- Ties the pull of an air cylinder into a sliding plate. Datum: the sliding plate's face, below the cylinder's axis.
- The sliding plate is 20 thick. Four 9 mm holes go through it, 35 to either side along the cylinder and 31 to either side across it. Screws can only come from its far side.
- An upright steel lug, 15 thick and 56 wide, stands at the centre, square to the cylinder, and is welded on.
- The cylinder acts on the lug 60 mm above the datum with up to 3,010 N, both ways, at every stroke.
- It must come off with the lug when the cylinder is changed.
- 12 a year.

The screws enter from the far side, so the thread has to be in this part. I make it a flat plate of S235, 100 x 90 x 10, laser-cut, with four M8 threads tapped on 70 x 62. Ten millimetres give an M8 screw more than its own diameter of thread.

The force tips the lug with 3,010 N x 60 mm = 181 N m. Spread over screws 70 mm apart, that is 1.3 kN on each, little for an M8. In the plate the lug's foot brings 3,010 x 50 = 150 N m, half to each side. Over a section of 90 x 10 that makes 50 MPa.

The long side lies along the cylinder, where the tipping acts. The threads keep 14 to 15 mm to the edges, and the corners are rounded to 8. It is painted together with its lug.

The model, in FreeCAD:

```python
"""Lug base."""

import FreeCAD as App
import Part
from FreeCAD import Vector

CYLINDER_Z = 65
LUG_BASE_T = 10
LUG_BASE_L = 100
LUG_BASE_W = 90
ROD_LUG_SCREW_XS, ROD_LUG_SCREW_Z = (395, 465), 31
LUG_BASE_X = sum(ROD_LUG_SCREW_XS) / 2


def both(half):
    return (half, -half)


def rod_lug_screw_spots(side):
    return [(x, side * CYLINDER_Z + z) for x in ROD_LUG_SCREW_XS for z in both(ROD_LUG_SCREW_Z)]


base = Part.makeBox(LUG_BASE_L, LUG_BASE_W, LUG_BASE_T, Vector(-LUG_BASE_L / 2, -LUG_BASE_W / 2, 0))
corners = [e for e in base.Edges if abs(e.CenterOfMass.z - LUG_BASE_T / 2) < 1e-6]
base = base.makeFillet(8, corners)

holes = [
    Part.makeCylinder(8 / 2, LUG_BASE_T + 2, Vector(x - LUG_BASE_X, z, -1))
    for x, z in rod_lug_screw_spots(0)
]

result = base.cut(holes)
Part.show(result)
```
